Two front panels close the case of a vacuum oven. Something under the roof has to hold their top edges. x runs from the case's left side, y back from its front, z down from the roof's underside.
- The roof is 1.2 mm steel, flat inside from x 2.4 to 592.6 and from y 2.4 back.
- The panels' folded lips bear forward of y 21, from z 4.3 to 20.3. Their top flanges run forward from there at z 4.3.
- M4 nuts sit in the lips at z 13.8, x 48, 98, 170.5, 365.5 and 560.5. Screws come from behind.
- A partition begins at y 24.
- A 100 N push on the open door, 414.5 beyond the last screw, levers the right panel. The upper edge takes half at most: about 103 N backward at x 560.5 and 53 N forward at x 170.5.
- Quantity: 2,000 a year.

An angle does this: one leg lies under the roof, the other hangs behind the panels' lips. It is laser cut from DC01, bent once, spot-welded to the roof and powder coated with the case.

The upper leg points forward, over the panels, because the partition leaves only 1 mm behind the rail. It is 18 deep overall and clears the panels' top flanges by 2.3. The hanging leg is 22 high and backs the whole lip.

The thickness is 2 mm. If 25 mm of length shares the 103 N, the leg bends at 103 x 12.8 / (25 x 2² / 6) = 79 MPa. The case's 1.2 mm sheet would see 220, more than I can count on from DC01.

Five 5 mm holes give the M4 screws 0.5 of play all round, so the panels can be lined up before tightening. At 587 long, the rail stays clear of the roof's corner bends.

The model, in CadQuery:

```python
"""Head rail. Origin: the middle of its length, on the hanging leg's front face, at the roof's underside.
That is x 297.5, y 21, z 0 in the case; here z points up."""

import cadquery as cq

WIDTH = 595
HEIGHT = 435
FOOT_H = 20
TOP = FOOT_H + HEIGHT
MIDDLE = FOOT_H + HEIGHT / 2
CASE_T = 1.2
RIM, SEAM = 5, 0.5
FLANGE, FLANGE_HOLE = 16, 9.5  # hidden flanges and their screw line
ROOF = TOP - CASE_T
RAIL_T = 2
RAIL_H = 22
RAIL_L = WIDTH - 8
SPLIT_X = 141  # seam between control panel and front plate
PAN_H = HEIGHT - 2 * (RIM + SEAM)
PANEL_X = (SPLIT_X + RIM) / 2
FRONT_X = (WIDTH - RIM + SPLIT_X) / 2
PAN_SCREW_RISE = PAN_H / 2 - FLANGE_HOLE
PANEL_SCREW_XS = (PANEL_X - 25, PANEL_X + 25)
FRONT_SCREW_XS = (FRONT_X - 195, FRONT_X, FRONT_X + 195)
WIDE = {4: 5, 5: 6, 6: 7}  # across bends and welds


def rail_holes(rise):
    return (
        cq.Workplane("XZ")
        .pushPoints([(x - WIDTH / 2, rise) for x in PANEL_SCREW_XS + FRONT_SCREW_XS])
        .circle(WIDE[4] / 2)
        .extrude(-RAIL_T)
    )


rail = (
    cq.Workplane("YZ")
    .polyline([
        (RAIL_T, -RAIL_H),
        (RAIL_T, 0),
        (-FLANGE, 0),
        (-FLANGE, -RAIL_T),
        (0, -RAIL_T),
        (0, -RAIL_H),
    ])
    .close()
    .extrude(RAIL_L / 2, both=True)
    .edges("|X and >Y and >Z")
    .fillet(2 * RAIL_T)
    .edges(cq.selectors.NearestToPointSelector((0, 0, -RAIL_T)))
    .fillet(RAIL_T)
    .cut(rail_holes(MIDDLE + PAN_SCREW_RISE - ROOF))
)

result = rail
```
